A switch of up to 2.6 kg hooks over the upper lip of a 35 mm hat rail. A sliding latch must catch the lower lip by itself and let go with a screwdriver. Datum, in mm: rail centre z 0, housing's mounting face y 0, front positive.
- The rail's lower lip ends at z -17.5 and lies at y 3.5 to 4.5.
- The latch slides vertically by 3.5 in a way 16.4 wide, in front of which is a wall at y 6.5 to 8.5. The wall has a window 8.4 wide, z -22.55 to -34.55.
- A coil spring, 3.3 bore and 4.5 outside, stands at y 14.2 on a seat at z -46.3. It pushes up with 7 to 12 N.
- The underside, at z -47.5, is open for 8.9 in width; a screwdriver enters there at y 6.5 to 9.5.
- Pulling a fuse out loads the latch with about 36 N toward the rail.
- No grease; 30,000 a year.

Pushing the switch onto the rail has to move the latch aside, so its nose has a 45° ramp. The spring then lifts the nose 1.5 mm behind the lip. The full 3.5 mm of travel takes it 2 mm clear again.

The latch is moulded in acetal, which slides on the housing without grease.

Two necks, each 8 mm wide and 2 mm thick, pass through the window to wings 16 mm wide on the far side of the wall. The wings keep the latch from being pulled out toward the rail. The lip loads the nose at z -17.5, above both necks, so the latch tips until its lower end bears on the wall at z -35. The upper neck, at z -23.6, then takes 36 N × 17.5 / 11.4 = 55 N; over 8 × 2 mm² that is only about 3.5 MPa. The necks also meet the window's ends, and so limit the travel without any other stop.

The upper neck runs on as a shelf for the spring, with a 2.8 mm peg that keeps the coil upright. Below, a tab 8.5 mm wide ends in a lip for the screwdriver and at rest lies 0.2 mm inside the underside.

The part in OpenSCAD (millimetres):

```openscad
// Rail latch.

$fn = 96;

HALF = 47.5;
WALL = 2;
DRAFT = 0.6;
HOOK_Y = 3.2;
HOOK_Z = 16;
GROOVE = 6.5;
LATCH_W = 16;
TAB_W = 8.5;
LATCH_SPRING_Y = 14.2;
SHELF_Z = -24.6;
HEEL_Z = -31;

function unit(v) = v / norm(v);

// Points of a counterclockwise polygon, moved inwards by inset; a third number rounds that corner.
function outline(points, inset = 0) =
    let (n = len(points), xy = [for (p = points) [p[0], p[1]]])
    [for (i = [0 : n - 1])
        let (
            u = unit(xy[i] - xy[(i + n - 1) % n]),
            v = unit(xy[(i + 1) % n] - xy[i]),
            nu = [-u[1], u[0]],
            nv = [-v[1], v[0]],
            miter = (nu + nv) / (1 + nu * nv),
            turn = atan2(cross(u, v), u * v),
            radius = len(points[i]) > 2 ? sign(turn) * points[i][2] : 0,  // negative in an inner corner
            start = atan2(nu[1], nu[0]),
            steps = ceil($fn * abs(turn) / 360)
        )
        each radius == 0
            ? [xy[i] + inset * miter]
            : [for (k = [0 : steps])
                let (a = start + turn * k / steps)
                xy[i] + radius * miter - (radius - inset) * [cos(a), sin(a)]]
    ];

// A rectangle between limits.
function field(x0, x1, y0, y1) = [[x0, y0], [x1, y0], [x1, y1], [x0, y1]];

// Extrudes a YZ outline to both sides of x = 0, narrowing by the mould's draft.
module pull(points, depth) {
    sections = [for (x = [-depth, 0, depth])
        [for (p = outline(points, abs(x) * tan(DRAFT))) [x, p[0], p[1]]]];
    n = len(sections[0]);
    polyhedron(
        points = [for (section = sections) each section],
        faces = [
            [for (i = [0 : n - 1]) i],
            [for (i = [n - 1 : -1 : 0]) 2 * n + i],
            for (k = [0, n], i = [0 : n - 1])
                let (j = (i + 1) % n)
                each [[k + i, k + n + i, k + n + j], [k + i, k + n + j, k + j]]
        ],
        convexity = 6
    );
}

nose = [
    [HOOK_Y, -HOOK_Z], [2.7, -HOOK_Z], [-0.8, -19.5, 1], [-0.8, -21.2, 1],
    [3.7, -21.2], [3.7, -33.5], [0, -35.5, 1], [0, -38.8, 1], [2, -38.8], [2, -37],
    [GROOVE - 0.15, -35], [GROOVE - 0.15, -20.9], [5, -19.1], [HOOK_Y, -19.1]
];

union() {
    pull(nose, LATCH_W / 2);
    pull(field(GROOVE + WALL + 0.2, GROOVE + WALL + 2.6, HEEL_Z, SHELF_Z + 2), LATCH_W / 2);  // wings behind the wall

    pull(field(6, LATCH_SPRING_Y + 2.5, SHELF_Z, SHELF_Z + 2), 4);
    pull(field(6, 9, HEEL_Z, HEEL_Z + 2), 4);

    // pull tab; a screwdriver goes through the window in the underside and behind its lip
    pull([[0.3, -38], [0.3, 0.2 - HALF], [5.5, 0.2 - HALF], [5.5, WALL - HALF], [2, WALL - HALF, 0.5], [2, -38]],
         TAB_W / 2);

    translate([0, LATCH_SPRING_Y, SHELF_Z - 4])
        cylinder(r = 1.4, h = 9, center = true);
}
```
